Two of these gears in a row carry the tilt drive inside the cheek of a crawler's camera fork, from a small motor to the camera's axis.

- Datum: the tilt axis and the cheek's floor.
- Steel pins, 4 mm in diameter, stand 10 mm out of the floor, 24 and 42 mm behind the axis.
- The camera's gear, on the axis, has 50 teeth and lies 1.6 to 5.6 mm above the floor. The motor's pinion, 57 mm behind, has 20 teeth and lies 0.5 to 5.5 mm above it. Both have module 0.6.
- A cover closes the cheek 11 mm above the floor.
- A clutch limits the camera's gear to 1 N·m. The idlers turn at about 10 rpm, greased.
- 600 a year.

The pins stand 18 mm apart, so two equal gears of module 0.6 have 30 teeth each. The same count meets the 50-tooth gear at 24 mm and the 20-tooth pinion at 15 mm, so one part serves both places.

At 1 N·m the teeth carry 1 / 0.015 = 67 N. On the 3.9 mm of shared face that is about 67 / (3.9 × 0.6 × 0.36) ≈ 80 MPa, which brass bears.

Brass also runs straight on a steel pin, with no bush. Each pin takes 133 N; a 7 mm hub, 10.2 mm long, spreads that to about 3.4 MPa.

The hub does the locating as well. It fills the 11 mm between floor and cover but for 0.8 mm, so no clip is needed. The teeth are 5 mm wide and stand 0.4 mm above the hub's lower end. The gear is turned and hobbed from C360 bar.

The part in build123d (millimetres):

```python
"""Tilt idler.

The origin lies on the pin's axis, at the lower face of the teeth, 0.5 mm above the cheek's floor; z points to the cover.
"""

import functools
import math
from build123d import *

CUT = Mode.SUBTRACT
DOWN = (0, 0, -1)
LEFT = (1, 0, 0)
AFT = (0, 1, 0)
FINE_MODULE = 0.6
TILT_IDLER_TEETH = 30
FINE_W = 5


def across_z(z):
    return Plane.XY.offset(z)


def facing(point, way, across=None):
    """A place at point whose z runs along way."""
    return Plane(point, across or (AFT if abs(way[0]) == 1 else LEFT), way).location


def discs(diameter, spots=((0, 0),)):
    with BuildSketch() as sketch:
        with Locations(*spots):
            Circle(diameter / 2)
    return sketch.sketch


def holes(points, way, diameter, depth, lead_in=0):
    """Holes into the face that looks along way."""
    with Locations(*[facing(p, way) for p in points]):
        Cylinder(diameter / 2, depth, align=(Align.CENTER, Align.CENTER, Align.MAX), mode=CUT)
        if lead_in:
            Cone(diameter / 2, diameter / 2 + lead_in, lead_in, align=(Align.CENTER, Align.CENTER, Align.MAX), mode=CUT)


def flank(module, teeth, shift, backlash):
    """(radius, half angle of the tooth) from root to tip of a 20 degree involute."""
    pitch, pressure = module * teeth / 2, math.radians(20)
    base, root, tip = pitch * math.cos(pressure), pitch - (1.25 - shift) * module, pitch + (1 + shift) * module
    involute = lambda angle: math.tan(angle) - angle
    half = (module * (math.pi / 2 + 2 * shift * math.tan(pressure)) - backlash) / (2 * pitch) + involute(pressure)
    low = root + 0.25 * module
    points = [(r, half - involute(math.acos(min(base / r, 1)))) for r in (low + (tip - low) * k / 4 for k in range(5))]
    return [(root, points[0][1] + 0.2 * module / root), *points]


@functools.cache
def gear_outline(module, teeth, backlash):
    """Spur teeth; one tooth is centred on +x."""
    side, step = flank(module, teeth, 0, backlash), 2 * math.pi / teeth
    at = lambda r, a: (r * math.cos(a), r * math.sin(a))
    edges = []
    for k in range(teeth):
        rising, falling = [at(r, k * step - a) for r, a in side], [at(r, k * step + a) for r, a in reversed(side)]
        edges += [Edge.make_line(*rising[:2]), Edge.make_three_point_arc(*rising[1::2]), Edge.make_three_point_arc(rising[-1], at(side[-1][0], k * step), falling[0])]
        edges += [Edge.make_three_point_arc(*falling[::2]), Edge.make_line(*falling[-2:]), Edge.make_line(falling[-1], at(side[0][0], (k + 1) * step - side[0][1]))]
    return Face(Wire(edges))


with BuildPart() as idler:
    extrude(gear_outline(FINE_MODULE, TILT_IDLER_TEETH, 0.06), FINE_W)
    extrude(across_z(-0.4) * discs(7), 10.2)
    holes([(0, 0, -0.4)], DOWN, 4.05, 11)

result = idler.part
```
